Each hand of a piano-playing robot rides on two carriages, and this part ties them together. From its middle, the carriages' centrelines lie at y = ±43 mm. Each carriage top is 96 x 68 mm and has M5 threads at x = ±35, 12 mm either side of its centreline. One of the two, front or rear depending on the hand, also has four screw heads standing up, 5.7 mm across, at x = ±12 and 13 mm off its centreline.

The hand stands over the rear carriage and is located by two 4 mm pegs at x = ±35, y = -43. A power converter that needs cooling has fixing holes at (0, 17) and (0, -33). The fingers push up with 19 N, 217 mm ahead of the rear centreline. One carriage is pulled along x with up to 185 N while the other follows. Ten a year.

A flat plate does this job: it is stiff in its own plane, where the one-sided pull tries to skew the two carriages. I cut it by laser from 4 mm 6061 sheet, 96 x 154 mm, to cover both carriage tops.

The fingers' push loads the front carriage with 19 x 217 / 86 = 48 N. The weakest section runs through the rear carriage's front holes, 74 mm from that load, where 72 mm of width is left. The stress is 48 x 74 / 192 = 18 MPa, so 4 mm is ample.

I cut 6.5 mm openings for the screw heads over both carriages, though only one has them. The same plate then fits either hand. The peg holes are 4.5 mm, loose enough that the M5 screws settle the position. Two tapped M3 holes hold the converter flat on the metal, which draws off its heat.

The model, in OpenSCAD:

```openscad
// Saddle plate.

$fn = 96;

CLEAR_5 = 5.5;
RAIL_Y = [-54, -140];
CARRIAGE_L = 96;
CARRIAGE_W = 68;
CARRIAGE_TAPS = [for (x = [-35, 35], y = [-12, 12]) [x, y]];
CLAMP_TAPS = [for (x = [-12, 12], y = [-13, 13]) [x, y]];
CLAMP_HEAD = 6.5;
PLATE_T = 4;
PEG_D = 4;
CONVERTER_Y = -8;
CONVERTER_LUG = 25;
CONVERTER_HOLE = 3;
CORNER_R = 3;

function both(half) = [-half, half];

RAIL_GAP = RAIL_Y[0] - RAIL_Y[1];
SADDLE_BOLTS = [for (dy = both(RAIL_GAP / 2), p = CARRIAGE_TAPS) p + [0, dy]];
SADDLE_PEGS = [for (x = both(CARRIAGE_TAPS[3][0])) [x, -RAIL_GAP / 2]];
CLAMP_HEADS = [for (dy = both(RAIL_GAP / 2), p = CLAMP_TAPS) p + [0, dy]];
CONVERTER_BOLTS = [for (y = both(CONVERTER_LUG)) [0, CONVERTER_Y + y]];

module holes(points, d) {
    for (p = points)
        translate(p)
            circle(d = d);
}

module saddle_outline() {
    difference() {
        offset(r = CORNER_R)
            square([CARRIAGE_L - 2 * CORNER_R, CARRIAGE_W + RAIL_GAP - 2 * CORNER_R], center = true);
        holes(SADDLE_BOLTS, CLEAR_5);
        holes(SADDLE_PEGS, PEG_D + 0.5);
        holes(CLAMP_HEADS, CLAMP_HEAD);
        holes(CONVERTER_BOLTS, CONVERTER_HOLE);
    }
}

module saddle() {
    linear_extrude(height = PLATE_T)
        saddle_outline();
}

saddle();
```
